This is the right-hand skin of a robot's lift column. It hides leads and moving parts and takes knocks from furniture.

Sizes are from the column's centre plane and the floor.
- Front seat, a vertical plane: M4 threads at 110 out and 279 high, 81.5 and 720, 56.5 and 1,104.
- Rear seat, 140.4 mm behind it: 120 and 279, 78.5 and 720, 45.5 and 1,068. A flat rear panel screws on over this edge.
- It starts just above a deck at 270 high. The base's plastic cover, 2.5 thick, lies on the deck round the skin's foot, with a gap of 2.5.
- The top panel is 1,120 high at the front and falls 14 degrees toward the back. A plastic rim, 2.2 thick, is glued over the skin's upper edge.
- Inside, a drag chain sweeps to 91 out, up to 960 high. The plates that carry the lower and middle screws reach 162 and 125 out.
- Outside, stay within 110 out at the top, where the arms fold, and 180 at the foot.
- It must come off sideways.
- 100 a year, splashed and wiped.

The two lower plates need room and the top must stay clear of the arms, so the skin flares downward: its widest edge is 95 mm out at the top and 166 at the foot. Both are inside the limits, and the chain clears it throughout.

I make it from one 1.52 mm 5052 sheet, laser-cut and bent on three lines. Because of the flare the lines aren't parallel, so the flat blank carries the taper and every bend is still straight. A formed shell would need a large tool for a hundred pieces. The bends also stiffen the thin sheet against knocks, and bare 5052 stands splashes and wiping.

An 18 mm flange runs down the front and another down the back, each with three 4.5 mm holes on the given threads. The rear flange lies under the rear panel. The lower edge is 2 mm above the deck, and the upper edge is cut at 14.5 degrees, which keeps it within 1 mm of the top panel's face. The lower edge sits 0.5 mm below the top of the base's cover, so with the screws out, lift the skin 2 mm and then draw it off sideways.

The part in CadQuery (millimetres):

```python
"""Right cover. x = 0 is the column's centre plane and z = 0 the floor; y runs toward the back, with the front seat at y = 61.52.
It is drawn on the side of +x and mirrored at the end, so the finished part lies on the side of -x."""

import math
import cadquery as cq

SKIN_T = 1.52
STRIP_T = 3.04
PLATE_T = 9.53
CLEAR = {3: 3.4, 4: 4.5, 5: 5.5, 6: 6.6, 8: 9}
FRONT_Y, BACK_Y, TOP_Z = 60, 205, 1120
FORMER_Y = FRONT_Y + STRIP_T
DECK_Z = 270
COVER_Z, FRONT_CORNER, CHAMFER_EDGE = DECK_Z + 2, (66, 121), (95, 166)
CHAMFER_ANGLE, FLANK_ANGLE, FLANGE, BEND_R = 54, 23, 18, 2
RIB_Z = 715
TOP_SLOPE = 14
CAP_SCREW_DOWN = 16
BACK_TOP_Z = TOP_Z - (BACK_Y - FRONT_Y) * math.tan(math.radians(TOP_SLOPE))
FORMER_SCREW_Z = (DECK_Z + 9, RIB_Z + PLATE_T / 2)
Z = cq.Vector(0, 0, 1)


def cover_corners(z):
    """The outside of a side cover at height z: the front flange's edge, three bends and the rear flange's edge."""
    down = (TOP_Z - z) / (TOP_Z - COVER_Z)
    corner, edge = (top + (bottom - top) * down for top, bottom in (FRONT_CORNER, CHAMFER_EDGE))
    y, back = FRONT_Y + (edge - corner) * math.tan(math.radians(CHAMFER_ANGLE)), BACK_Y - SKIN_T
    rear = edge - (back - y) * math.tan(math.radians(FLANK_ANGLE))
    return [(corner - FLANGE, FRONT_Y), (corner, FRONT_Y), (edge, y), (rear, back), (rear - FLANGE, back)]


def cover_holes(k):
    """x and z of the screws in the front (0) or rear (-1) flange of a side cover."""
    return [(cover_corners(z)[k][0] + FLANGE / 2 - 1.5, z) for z in (*FORMER_SCREW_Z, (TOP_Z, BACK_TOP_Z)[k] - CAP_SCREW_DOWN)]


def bent_section(corners, thickness):
    """The section of a sheet bent through corners on its outside, with the metal on their left."""
    points = [cq.Vector(x, y, 0) for x, y in corners]
    normals = [Z.cross(b - a).normalized() for a, b in zip(points, points[1:])]
    mitres = [normals[0], *((m + n) * (1 / (1 + m.dot(n))) for m, n in zip(normals, normals[1:])), normals[-1]]
    inside = [point + mitre * thickness for point, mitre in zip(points, mitres)]
    radius = max(BEND_R, thickness)
    profile = [(v.x, v.y) for v in points + inside[::-1]]
    section = cq.Sketch().polygon([*profile, profile[0]])
    for convex, concave in zip(points[1:-1], inside[1:-1]):
        for corner, r in ((convex, radius + thickness), (concave, radius)):
            section = section.vertices(cq.selectors.NearestToPointSelector(corner.toTuple())).fillet(r).reset()
    return section


COVER_TOP = [(FORMER_Y, TOP_Z), (BACK_Y - 2 * STRIP_T, BACK_TOP_Z + 1)]  # the upper edge of a side cover, seen from the side


def make_right_cover():
    bottom, top = (bent_section(cover_corners(z), SKIN_T) for z in (COVER_Z, TOP_Z))
    skin = (
        cq.Workplane("XY", origin=(0, 0, COVER_Z))
        .placeSketch(bottom, top.moved(cq.Location(cq.Vector(0, 0, TOP_Z - COVER_Z))))
        .loft(ruled=True)
    )
    above = (
        cq.Workplane("YZ")
        .polyline([*COVER_TOP, (BACK_Y, BACK_TOP_Z + 1), (BACK_Y, TOP_Z)])
        .close()
        .extrude(CHAMFER_EDGE[1])
    )
    front_holes = (
        cq.Workplane("XZ", origin=(0, FRONT_Y - 1, 0))
        .pushPoints(cover_holes(0))
        .circle(CLEAR[4] / 2)
        .extrude(-4)
    )
    rear_holes = (
        cq.Workplane("XZ", origin=(0, BACK_Y, 0))
        .pushPoints(cover_holes(-1))
        .circle(CLEAR[4] / 2)
        .extrude(4)
    )
    return skin.cut(above).cut(front_holes).cut(rear_holes).mirror("YZ")


result = make_right_cover()
```
